The spindle beam of a boring machine, 195 kg in all, sweeps 100 mm sideways up to 108 times a minute; this part joins its left end to two guide blocks and carries a 22 kg motor. From the front block's centre, x outward and y backward in mm, the other block is at y 188, each with four M6 threads on a 35 mm square and a grease port in its top at x 35.5; the beam, an 80 mm wide tube, lies along y 0 on top, and the motor's feet bolt down at x 70 and 210, y 192 and 317. A stop hangs at x -20, y 94 on two M8 screws 30 mm apart along y, a cable is clamped at x -30, y 303 by an M4 screw, a sheet pan adjoins at x -45, a fixed guard passes at y -45, with a plugged 20 mm hole for a grease gun at x 35.5 when the beam stands at its right end, and 150 machines are built a year.

One flat plate, 280 x 378 x 14 mm, can hold beam, blocks and motor in line. It is laser cut from S235 and welded under the tube; its sole and holes are machined afterwards, because welding would pull the block seats out of plane.

Strength doesn't set the thickness. Even with the whole motor on its rear holes, 129 mm behind the rear block, bending is 22 x 9.81 x 129 / (280 x 14² / 6) = 3 N/mm². But 14 mm gives the motor's M8 bolts a full thread, and leaves 4 mm above and below the M6 thread of a grease nipple that lies in the plate.

That nipple feeds the front block, which the tube covers. It stands 10 mm out and the guard is only 5 mm from the plate's edge, so it sits in a notch 10 mm deep. The rear block is greased from above. A 12 mm hole takes an eye bolt.

CAD program (build123d, mm):

```python
"""Left beam sled.

The origin lies at half the plate's thickness, 140 outward and 136 backward from the front block's centre; x points inward, y backward and z up.
"""

from itertools import pairwise
from build123d import *

UP = (0, 0, 1)
DOWN = (0, 0, -1)
RIGHT = (1, 0, 0)
FRONT = (0, -1, 0)
BACK = (0, 1, 0)
CUT = Mode.SUBTRACT
CLEAR = {3: 3.4, 4: 4.5, 5: 5.5, 6: 6.6, 8: 9, 10: 11, 12: 13.5, 16: 18}


def about(middle, width):
    return (middle - width / 2, middle + width / 2)


def row(middle, pitch, count):
    return [middle + pitch * (k - (count - 1) / 2) for k in range(count)]


def grid(xs, ys, zs):
    xs, ys, zs = (v if isinstance(v, (list, tuple)) else [v] for v in (xs, ys, zs))
    return [(x, y, z) for x in xs for y in ys for z in zs]


def seen_from(origin, points):
    return [tuple(p - o for p, o in zip(point, origin)) for point in points]


def moved(points, way, distance):
    return [tuple(p + w * distance for p, w in zip(point, way)) for point in points]


PLINTH_TOP = 135
BODY_DEPTH = 480
BODY_TOP = 595
RAIL_Y = (227, 415)
RAIL_Z = 668
KNEE_Z = (666, 722)
TABLE_Y = (-315, 15)
POST_X = 935
POST = (80, 40)
POST_PLATE = 15
BRIDGE_Y = TABLE_Y[1] + POST_PLATE + POST[1] / 2
CROSSBAR_DEPTH = 50
CLAMP_X = row(10, 507, 4)
TEE_X = [x + dx for x, dx in zip(CLAMP_X, (-45, -34, -62, -105))]
TEE_Z = 1150
THROW = 50
BEAM_X = THROW
BEAM_Y = RAIL_Y[0]
BEAM_TUBE = (80, 100)
SLED_Z, SLED_THICK, SLED_X, SLED_BACK = RAIL_Z + 40, 14, (575, 855), 565
BEAM_Z = SLED_Z + SLED_THICK
BLOCK_X, BLOCK_SCREWS = 620, grid(about(0, 35), about(0, 35), 0)  # square block 25
BLOCK_PORT = 35.5
PORT_X, NIPPLE_Y = BLOCK_X + BLOCK_PORT, 197
BUMPER_X = 600
BUMPER_Y = sum(RAIL_Y) / 2
BUMPER_SCREWS = about(0, 30)
IDLER_FACE = BEAM_Y + BEAM_TUBE[0] / 2 + 25
MOTOR_X = 760
MOTOR_Y = 363
MOTOR_FEET = grid(about(0, 140), (56, 181), 0)  # IEC 90L feet
SHEET = 2
THIN = 1.5
CABINET = (636, 0, 405)  # the middle of its back
WALL_CABLES = {"pressure": (420, 5), "lid": (666, 6), "body": (702, 4), "left motor": (777, 8), "right motor": (807, 8), "mains": (837, 10)}  # x of the grommets in its back and the cable's size
PRESSURE_SWITCH = (570, 89, BODY_TOP)
PLATE_SPACER = 10
GEAR_PLATE_Y = -THIN - PLATE_SPACER
CLIP_REACH = 14
LOOM_X = row(CABINET[0] + 20, 80, 5)
LOOM_Z = 395
KNEE_CLIPS = {f"knee {k}": ("Knee floor", "knee", (x, -221, KNEE_Z[0]), DOWN, 0) for k, x in enumerate(row(-70, 140, 4), 1)}
POST_CLIPS = {f"post {k}": ("Post", "table", (POST_X - CLIP_REACH, BRIDGE_Y + POST[1] / 2, z), BACK, -90) for k, z in enumerate(row(1000, 80, 3), 1)}
BAR_CLIPS = [{f"crossbar {k}{letter}": ("Crossbar", "table", (x, BRIDGE_Y + CROSSBAR_DEPTH / 2, TEE_Z - CLIP_REACH), BACK, 180) for letter, x in zip("abc", stations)}
             for k, stations in enumerate([*[row(sum(tees) / 2, 140, count) for tees, count in zip(pairwise(TEE_X), (3, 2, 2))], (POST_X - 70, POST_X - 150)], 1)]
POST_CLIPS |= BAR_CLIPS[-1]
LOOM_CLIPS = {f"loom {k}": ("Gear plate", "frame", (x, GEAR_PLATE_Y - SHEET, LOOM_Z - CLIP_REACH), FRONT, 0) for k, x in enumerate(row(LOOM_X[2], 80, 4), 1)}
LOOP_X = 590
LOOP_CLAMPS = {  # rubber-lined clamps at both ends of each loop that takes up the sweep: the cable's size, then the piece, its body, the screw's place, the way it faces and its turn
    "left motor sled": (8, "Left beam sled", "beam", (BEAM_X - LOOP_X, 530, BEAM_Z), UP, 0), "left motor wall": (8, "Body shell", "frame", (-LOOP_X, BODY_DEPTH, 539), BACK, 0),
    "right motor sled": (8, "Beam sled", "beam", (BEAM_X + LOOP_X, 530, BEAM_Z), UP, 0), "right motor wall": (8, "Body shell", "frame", (LOOP_X, BODY_DEPTH, 539), BACK, 0),
    "earth sled": (5, "Beam sled", "beam", (BEAM_X + LOOP_X, 480, BEAM_Z), UP, 0), "earth wall": (5, "Body shell", "frame", (LOOP_X, BODY_DEPTH, 556), BACK, 180),
}
CLIPS = {
    **KNEE_CLIPS, **POST_CLIPS, **LOOM_CLIPS, **{name: clip for clips in BAR_CLIPS for name, clip in clips.items()},
    "hinge": ("Gear plate", "frame", (850 - CLIP_REACH, GEAR_PLATE_Y - SHEET, 430), FRONT, -90),
    "earth": ("Gear plate", "frame", (WALL_CABLES["body"][0] + CLIP_REACH, GEAR_PLATE_Y - SHEET, 256), FRONT, 90),
    "knee corner": ("Knee floor", "knee", (440, -196, KNEE_Z[0]), DOWN, 0),
    "deck": ("Plinth deck", "frame", (414, -92, PLINTH_TOP), UP, 0),
    "deck rear": ("Plinth deck", "frame", (450, -42, PLINTH_TOP), UP, 0),
    "wall low": ("Body shell", "frame", (350, 0, 280), FRONT, -90),
    "wall middle": ("Body shell", "frame", (352, 0, 468), FRONT, -90),
    "wall high": ("Body shell", "frame", (352, 0, 510), FRONT, 90),
    **{f"body top {k}": ("Body shell", "frame", (x, 80, BODY_TOP), UP, 180) for k, x in enumerate(about(PRESSURE_SWITCH[0], 180), 1)},
    **{name: clip for name, (_, *clip) in LOOP_CLAMPS.items()},
}


def clip_holes(piece, origin, depth, d=4):
    for name, _, point, way, _ in CLIPS.values():
        if name == piece:
            drill(d, seen_from(origin, [point]), tuple(-w for w in way), depth)


def boss(d, points, way, length, mode=Mode.ADD):
    with Locations(*[Plane(p, z_dir=way).location for p in points]):
        Cylinder(d / 2, length, align=(Align.CENTER, Align.CENTER, Align.MIN), mode=mode)


def drill(d, points, way, depth):
    boss(d, points, way, depth, CUT)


def outline(points, plane=Plane.XY):
    """A polygon; a third number rounds that corner."""
    area = sum(a[0] * b[1] - b[0] * a[1] for a, b in zip(points, [*points[1:], points[0]]))
    with BuildSketch(plane) as sketch:
        Polygon(*[p[:2] for p in (points if area > 0 else points[::-1])], align=None)
        for u, v, radius in (p for p in points if len(p) == 3):
            fillet(sketch.vertices().sort_by_distance((u, v, 0))[0], radius)
    return sketch.sketch


def across(axis, value):
    """The sketch plane square to an axis: (y, z) for X, (x, z) for Y, (x, y) for Z."""
    return {"X": Plane.YZ.offset(value), "Y": Plane.XZ.offset(-value), "Z": Plane.XY.offset(value)}[axis]


def prism(axis, span, points, mode=Mode.ADD):
    extrude(outline(points, across(axis, span[0])), span[1] - span[0], dir={"X": RIGHT, "Y": BACK, "Z": UP}[axis], mode=mode)


def slot(axis, span, centres, length, width, turn=0, mode=CUT):
    with BuildSketch(across(axis, span[0])) as sketch:
        with Locations(*centres):
            SlotOverall(length, width, rotation=turn)
    extrude(sketch.sketch, span[1] - span[0], dir={"X": RIGHT, "Y": BACK, "Z": UP}[axis], mode=mode)


def oblong(u, v, radius=None):
    return [(a, b, radius) if radius else (a, b) for a, b in ((u[0], v[0]), (u[1], v[0]), (u[1], v[1]), (u[0], v[1]))]


def sled():
    port, front = PORT_X - MOTOR_X, BEAM_Y - BEAM_TUBE[0] / 2 - MOTOR_Y
    with BuildPart() as part:  # rides on two blocks and carries a motor
        prism("Z", about(0, SLED_THICK), oblong([x - MOTOR_X for x in SLED_X], (front, SLED_BACK - MOTOR_Y), 8))
        for y in RAIL_Y:
            drill(CLEAR[6], [(BLOCK_X - MOTOR_X + u, y - MOTOR_Y + v, -SLED_THICK / 2) for u, v, _ in BLOCK_SCREWS], UP, SLED_THICK)
        drill(8, moved(MOTOR_FEET, DOWN, SLED_THICK / 2), UP, SLED_THICK)  # IEC 90L base
        drill(CLEAR[8], grid(BUMPER_X - MOTOR_X, [BUMPER_Y - MOTOR_Y + y for y in BUMPER_SCREWS], -SLED_THICK / 2), UP, SLED_THICK)
        drill(12, [(0, IDLER_FACE + 8 - MOTOR_Y, -SLED_THICK / 2)], UP, SLED_THICK)  # for an eye bolt
        drill(3, grid(port, [y - MOTOR_Y for y in RAIL_Y], -SLED_THICK / 2), UP, SLED_THICK / 2)  # grease ways: the rear block's from above, the front one's from a notch
        drill(6, [(port, RAIL_Y[1] - MOTOR_Y, SLED_THICK / 2)], DOWN, 6)
        drill(5, [(port, RAIL_Y[1] - MOTOR_Y, SLED_THICK / 2)], DOWN, 9)
        slot("Z", about(0, SLED_THICK), [(port, front - 1)], 36, 2 * (NIPPLE_Y - MOTOR_Y - front + 1))
        drill(6, [(port, NIPPLE_Y - MOTOR_Y, 0)], BACK, 8)
        drill(5, [(port, NIPPLE_Y - MOTOR_Y, 0)], BACK, RAIL_Y[0] - NIPPLE_Y + 4)
    return part.part


with BuildPart() as part:
    mirror(sled(), Plane.YZ)
    clip_holes("Left beam sled", (BEAM_X - MOTOR_X, MOTOR_Y, SLED_Z + SLED_THICK / 2), SLED_THICK)

result = part.part
```
